- Closes the front, sloping panel and top of a mains-powered controller, and frames its display and keys.
- Datum: x from the case's left side, y from the controller's front, z from the tray under it.
- Case: 207 wide, with 1.5 mm side walls. Their edges lie 1.8 inside an outline that rises upright to z 87, slopes back at 40° to z 125, then runs level. The rear wall's inner face is at y 182.5; the floor starts at y 22, and ahead of it the side walls end 1.8 above the tray.
- M4 screws at x 37.5 and 169.5 come up through the tray at y 11, forward through the rear wall at z 114, and down into a panel bracket at y 61.
- Display pane, 1.5 thick: x 39 to 100, 23 to 43.5 up the slope; from x 80 its lower edge is 2.5 higher.
- Key caps, 8 across: x 41, 62 and 83, 15.5 up the slope.
- It needs its own M4 earth stud.
- Yearly need: 1,500.

The case leaves its front, slope and top open, so one strip of sheet can close all three. It is 1.5 mm DC01 steel, laser cut, folded at four bends and powder coated.

- **Fit on the case:** the strip is 207 mm wide, so it covers the edges of both side walls and clears them by 0.3 mm.
- **Toe:** a 20 mm toe lies on the tray, in the 22 mm ahead of the case floor.
- **Rear lip:** it hangs 18 mm down inside the rear wall. Each end is cut back 3 mm so that it slides in between the side walls.
- **Nuts:** nobody can hold a nut inside once the cover is on. Toe and lip therefore have 5.4 mm holes for pressed-in M4 nuts.
- **Panel:** the display opening leaves 0.2 mm round the pane, which lies flush in the sheet. The 9 mm key holes leave 0.5 mm round the caps.
- **Earth:** a 4 mm hole in the toe takes the stud.

The model, in build123d:

```python
"""Cover, drawn where it stands in the product: the brief's datum is at x 3, y 4, z 45."""

from math import radians, tan
from build123d import *

UP = (0, 0, 1)
DOWN = (0, 0, -1)
FRONT = (0, -1, 0)
CLEAR = {3: 3.4, 4: 4.5, 5: 5.5, 6: 6.6}
CLINCH_HOLE = 5.4
DECK = 45
TRAY_T = 2
CASE_X0, CASE_X1, CASE_Y0, CASE_Y1, KNEE, CASE_TOP, SLOPE, CASE_T = 3, 210, 4, 188, 132, 170, 40, 1.5
BROW = CASE_Y0 + (CASE_TOP - KNEE) / tan(radians(SLOPE))
FLOOR = DECK + CASE_T
TOE = 24
PANEL = Pos(0, CASE_Y0, KNEE) * Rot(SLOPE, 0, 0)  # x along the face, y up it, z out of it
COVER_X, TOP_SCREW_Y, TOE_SCREW_Y, LIP_SCREW_Z = (40.5, 172.5), 65, 15, 159
WINDOW = [(43, 24), (82, 24), (82, 26.5), (102, 26.5), (102, 42.5), (43, 42.5)]
KEYS = [(44 + 21 * k, 15.5) for k in range(3)]
KEY_D = 8
EARTHS = {"case": ((38, 165, FLOOR), CASE_T, 3), "tray": ((20, 152, DECK), TRAY_T, 1), "cover": ((22, 16, FLOOR), CASE_T, 1)}  # stud, its sheet, its lugs


def rod(start, direction, d, length, mode=Mode.ADD):
    add(Solid.make_cylinder(d / 2, length, Plane(start, z_dir=direction)), mode=mode)


def block(low, high, mode=Mode.ADD):
    add(Solid.make_box(*(Vector(high) - Vector(low)), Plane(low)), mode=mode)


def drill(places, direction, d, depth):
    for place in places:
        rod(place, direction, d, depth, Mode.SUBTRACT)


def folded(points, t):
    """The section of a folded sheet, from its outer corners taken clockwise; the inside radius is one thickness."""
    with BuildSketch() as section:
        with BuildLine():
            FilletPolyline(*points, radius=2 * t)
            offset(amount=t, side=Side.RIGHT)
        make_face()
    return section.sketch


def make_panel_cutouts(play=0.0):
    with BuildSketch() as cutouts:
        Polygon(*WINDOW, align=None)
        if play:
            offset(amount=play)
        with Locations(*KEYS):
            Circle(KEY_D / 2 + 0.5)
    return cutouts.sketch


back = CASE_Y1 - CASE_T
with BuildPart() as cover:
    with BuildSketch(Plane.YZ.offset(CASE_X0)):
        add(folded([(TOE, DECK), (CASE_Y0, DECK), (CASE_Y0, KNEE), (BROW, CASE_TOP), (back, CASE_TOP), (back, LIP_SCREW_Z - 7)], CASE_T))
    extrude(amount=CASE_X1 - CASE_X0)
    for x in (CASE_X0, CASE_X1 - 2 * CASE_T):  # the rear lip slides in between the sides
        block((x, back - 2 * CASE_T, KNEE), (x + 2 * CASE_T, back, CASE_TOP), Mode.SUBTRACT)
    with BuildSketch(Plane(PANEL)):
        add(make_panel_cutouts(1.2))
    extrude(amount=-CASE_T, mode=Mode.SUBTRACT)
    drill([(x, TOP_SCREW_Y, CASE_TOP) for x in COVER_X], DOWN, CLEAR[4], CASE_T)
    drill([(x, back, LIP_SCREW_Z) for x in COVER_X], FRONT, CLINCH_HOLE, CASE_T)
    drill([(x, TOE_SCREW_Y, DECK) for x in COVER_X], UP, CLINCH_HOLE, CASE_T)
    drill([EARTHS["cover"][0]], DOWN, 4, CASE_T)

result = cover.part
```
